Two upright strips close the sides of the cane panel in a rocking chair's back, which makes 600 a year. Each stands between two horizontal rails 201 mm apart, 18 mm thick and bowed to a radius of 1,700 mm, and should lie flush with them. Measured from the back's centreline and the panel's mid-height, the side row of the cane lies 170 mm out and has 15 holes at 16 mm pitch, all running straight from front to back. The first and last fall 11.5 mm inside the rails, where they share the rails' own corner holes. Bundles of cane 4.6 mm thick pass through. The chair's post begins 181.5 mm out and should not be touched. A sitter leaning back makes the cane pull the strip inward with an estimated 850 N, spread over its length.

Because the post must stay clear, the strip works as a small beam between the rails. It is maple, 20 × 18 mm, sawn from planed batten and left plain. The pull gives 850 N × 0.201 m / 8 = 21 N m, or about 18 MPa at a hole.

Turned 5.7 degrees to follow the bow, it keeps about 2 mm from the post. The holes stay parallel to the chair's front-to-back line, so they cross the strip at that angle and need a drilling jig. They are 5 mm across and leave about 11 mm from their centres to the opening.

The tenons are 13.8 × 7.8 mm and 18 mm long, enough for the corner holes to pass through them with wood left beyond. Each end carries 425 N, about 4.5 MPa in shear at the shoulder. All four long edges are rounded to 2 mm so that they do not cut the cane.

The model, in CadQuery:

```python
"""Caning strip. Tenoned between the panel rails, it carries the side holes of the back; eased so that it does not cut the cane."""

from math import degrees, sqrt
import cadquery as cq

PLAY, ROOM = 0.1, 1  # for glue: off each pin and cheek, and under each pin's end
EASE = 2  # radius of eased edges
CANE_HOLE = 5
PITCH, BACK_PITCH = 16, 17  # of the meshes; across the back they are wider
MARGIN = 11.5  # from a row of holes to the opening
SPAN = 363
RAIL_T = 18
BOW_R = 1700
BOW_Y = -sqrt(BOW_R**2 - SPAN**2 / 4)  # centre of the bow, from the front corners of a rail
BACK_COLUMNS, BACK_ROWS = 20, 14
TENON_T = 8
STRIP_W, STRIP_L, SLIT = 20, BACK_ROWS * PITCH - 2 * MARGIN, 2.5  # the caning strips stand clear of the posts
STRIP_TENON_W, STRIP_TENON_L = 14, 18  # the corner holes of the cane go through them


def bow(x, depth=0):
    """y of a back rail's front face, or of a layer behind it."""
    return BOW_Y + sqrt((BOW_R + depth) ** 2 - x * x)


def spread(count, pitch):
    return [(k - (count - 1) / 2) * pitch for k in range(count)]


BACK_X, BACK_Z = spread(BACK_COLUMNS + 1, BACK_PITCH), spread(BACK_ROWS + 1, PITCH)
STRIP_X = SPAN / 2 - SLIT - STRIP_W / 2
STRIP = cq.Location(
    (STRIP_X, bow(STRIP_X, RAIL_T / 2), 0), (0, 0, 1), -degrees(STRIP_X / BOW_R)
)  # on the panel, flush with the bow

tenons = (
    cq.Workplane("XY")
    .slot2D(STRIP_TENON_W - 2 * PLAY, TENON_T - 2 * PLAY)
    .extrude(STRIP_L / 2 + STRIP_TENON_L, both=True)
)

# Holes that a jig bores, as the piece sees them
mouth = STRIP.inverse * cq.Location((BACK_X[-1], bow(BACK_X[-1]), 0), (1, 0, 0), 90)
bores = (
    cq.Workplane(cq.Plane(mouth))
    .pushPoints([(0, z) for z in BACK_Z])
    .circle(CANE_HOLE / 2)
    .extrude(RAIL_T + ROOM, both=True)
)

strip = (
    cq.Workplane("XY")
    .box(STRIP_W, RAIL_T, STRIP_L)
    .edges("|Z")
    .fillet(EASE)
    .union(tenons)
    .cut(bores)
)

result = strip
```
